This part brings one liquid to the face of a spray head, through the middle of a ring of air that tears it into drops. Each gun has two, so 800 are needed a year.

All depths are from the mouth, along the axis of the hole in the stainless head insert:
- The hole is 4.5 mm across to 7 mm deep, then 4.0 mm to 13 mm.
- Liquid arrives at the bottom through a 1.8 mm drilling.
- Air enters from one side only, between about 3 and 6.5 mm deep, and must leave evenly all round.
- Air wanted: about 180 L/min at 4 bar. A gap passes roughly 39 L/min per mm².
- Liquid and air, each up to 8 bar, must not leak into one another.
- Solvents and amine hardeners, up to 80 °C.

For 180 L/min the air needs about 4.6 mm². A tube 3.8 mm across at the mouth leaves a 0.35 mm ring in the 4.5 mm hole, or 4.56 mm².

Air arrives from one side, so the tube is waisted to 3 mm behind the mouth. The air can spread round the waist before it meets the narrow ring. With a 1.8 mm bore, matching the drilling behind it, the waist keeps a 0.6 mm wall.

The inner 6 mm is 3.95 mm across and is furnace-brazed into the 4.0 mm seat. The brazed joint centres the tube and parts liquid from air without a rubber seal. The filler must be a nickel alloy, since amine hardeners attack copper. A short taper leads the tube in. The material is 304 stainless, since free-cutting grades braze poorly.

Turned from bar, the tube is 13 mm long and ends level with the mouth, where only small chamfers break its edges.

The part in FreeCAD (millimetres):

```python
"""Outlet tube, z from its inner end; the mouth is at z = 13."""

import FreeCAD as App
import Part
from FreeCAD import Vector

PLAY = 0.1

TUBE_D = 3.8
TUBE_SEAT_D = 4
TUBE_BORE_D = 1.8
TUBE_L = 13
AIR_RING_L = 7
WAIST_D, WAIST = 3, (TUBE_L - AIR_RING_L, TUBE_L - 2.5)  # lets the air all round the tube

profile = [
    Vector(x, 0, z)
    for x, z in [
        (TUBE_BORE_D / 2, 0),
        (TUBE_SEAT_D / 2 - 0.2, 0),
        (TUBE_SEAT_D / 2 - PLAY / 4, 0.7),  # furnace-brazed in its seat
        (TUBE_SEAT_D / 2 - PLAY / 4, WAIST[0]),
        (WAIST_D / 2, WAIST[0]),
        (WAIST_D / 2, WAIST[1]),
        (TUBE_D / 2, WAIST[1]),
        (TUBE_D / 2, TUBE_L - 0.1),
        (TUBE_D / 2 - 0.1, TUBE_L),
        (TUBE_BORE_D / 2 + 0.15, TUBE_L),
        (TUBE_BORE_D / 2, TUBE_L - 0.15),
    ]
]
face = Part.Face(Part.makePolygon(profile + profile[:1]))
tube = face.revolve(Vector(0, 0, 0), Vector(0, 0, 1), 360)

result = tube
Part.show(result)
```
